This block tops the barrel of an electric press. It takes the press's reaction from a force sensor into four tie studs. z = 0 is the barrel's top; x and y start at the screw's axis.

- Barrel: 104 mm square, with three grooves down each side at -24, 0 and 24 mm. They should run on, except on the +y side.
- Standing on the barrel: thrust bearings, 80 mm across and 63 high, then a ring sensor, 80 outside, 50 inside, 22 high. It pushes up with 80 kN.
- The studs must not preload the sensor, which may have up to 0.4 mm of play.
- Sensor lead: leaves at +y, z = 78, and is already attached when the block goes on.
- M12 studs at (±39, ±39) pass through to a belt case at z = 100.
- The screw's 24.5 mm shaft passes out at the top.
- An amplifier box sits on the +y side, with two M4 screws at x = ±16, z = 55.
- It hangs on a robot: keep it light. 300 a year.

The sensor must feel the ram and not the studs. So the 80 mm bore is 85.3 mm deep over a stack of 85. The block lands on the barrel, the studs clamp block to barrel, and the sensor keeps 0.3 mm of play until the press pushes it up.

That leaves a 14.7 mm roof to take 80 kN. Shear round the bore is 80,000 / (π × 80 × 14.7) = 22 MPa, and bending roughly 75. Aluminium 6061-T6 carries this at a third of steel's weight. The block is milled from solid and anodised.

Its outside matches the barrel, 104 mm square. The stud holes, 13.5 mm, pass the bore with 8 mm of wall.

The lead can't be threaded after closing, so an 8 mm channel runs up the bore's +y side. The lead slides along it as the block comes down and leaves by a 9 mm hole at z = 78. Grooves 3 mm deep continue the barrel's on the other three sides, and the +y face stays flat for the box.

The part in FreeCAD (millimetres):

```python
"""Head block. The barrel's top, z = 0 in the brief, lies at z = 625 here."""

import math

import FreeCAD as App
import Part
from FreeCAD import Vector

O = Vector(0, 0, 0)
X, Y, Z = Vector(1, 0, 0), Vector(0, 1, 0), Vector(0, 0, 1)
LEAD_IN = 0.5
TAP_DRILL = {4: 3.3}
CLEAR = {12: 13.5}
BEARINGS = {"7405": (25, 80, 63)}
BARREL_SIDE, BARREL_HIGH = 104, 625
BARREL_GROOVES, GROOVE_WIDE, GROOVE_DEEP = (-24, 0, 24), 5, 3
TIE_BOLTS = [(x, y) for x in (-39, 39) for y in (-39, 39)]
BELT_CASE_LOW = 725
AMPLIFIER_Z = 680
THRUST_TOP = BARREL_HIGH + BEARINGS["7405"][2]
LOAD_CELL_HIGH = 22
SENSOR_PLAY = 0.3  # the head block seats on the barrel alone, so that the sensor feels the ram and not the tie studs
THRUST_SEAT = THRUST_TOP + LOAD_CELL_HIGH + SENSOR_PLAY - BARREL_HIGH


def bore(start, way, d, depth, lead=LEAD_IN):
    """A flat-bottomed seat with a lead-in."""
    mouth = Part.makeCone(d / 2 + lead, d / 2, lead, start, way)
    return mouth.fuse(Part.makeCylinder(d / 2, depth - lead, start + way * lead, way))


def drill_point(d):
    return d / 2 * math.tan(math.radians(20))


def tap(start, way, m, depth, drilled):
    """A tapped hole; the drill goes as far as given."""
    d = TAP_DRILL[m]
    thread = Part.makeCylinder(m / 2, depth, start, way)
    drill = Part.makeCylinder(d / 2, drilled - depth, start + way * depth, way)
    tip = Part.makeCone(d / 2, 0, drill_point(d), start + way * drilled, way)
    return thread.multiFuse([drill, tip])


SENSOR_LEAD = (0, THRUST_TOP + LOAD_CELL_HIGH / 2 + 4)
LEAD_WAY = (0, BEARINGS["7405"][1] / 2 + 1)
AMPLIFIER_SCREWS = [(-16, 0), (16, 0)]

half = BARREL_SIDE / 2
high = BELT_CASE_LOW - BARREL_HIGH
foot = Vector(0, 0, BARREL_HIGH)

block = Part.makeBox(BARREL_SIDE, BARREL_SIDE, high, Vector(-half, -half, BARREL_HIGH))
block = block.makeFillet(6, [e for e in block.Edges if e.BoundBox.ZLength > high / 2])

block = block.cut(bore(foot, Z, BEARINGS["7405"][1], THRUST_SEAT))
block = block.cut(Part.makeCylinder(44 / 2, high, foot))
block = block.cut([Part.makeCylinder(CLEAR[12] / 2, high, Vector(x, y, BARREL_HIGH)) for x, y in TIE_BOLTS])
block = block.cut(Part.makeCylinder(9 / 2, 15, Vector(SENSOR_LEAD[0], half, SENSOR_LEAD[1]), -Y))
# the sensor's lead slides up it as the block goes on
block = block.cut(Part.makeCylinder(8 / 2, THRUST_SEAT, Vector(*LEAD_WAY, BARREL_HIGH)))

grooves = []
for turn in (0, 180, 270):  # the barrel's grooves run on
    for v in BARREL_GROOVES:
        corner = Vector(half - GROOVE_DEEP, v - GROOVE_WIDE / 2, BARREL_HIGH)
        grooves.append(Part.makeBox(2 * GROOVE_DEEP, GROOVE_WIDE, high, corner).rotated(O, Z, turn))
block = block.cut(grooves)

block = block.cut([tap(Vector(x, half, AMPLIFIER_Z + z), -Y, 4, 7, 8.5) for x, z in AMPLIFIER_SCREWS])

result = block.removeSplitter()
Part.show(result)
```
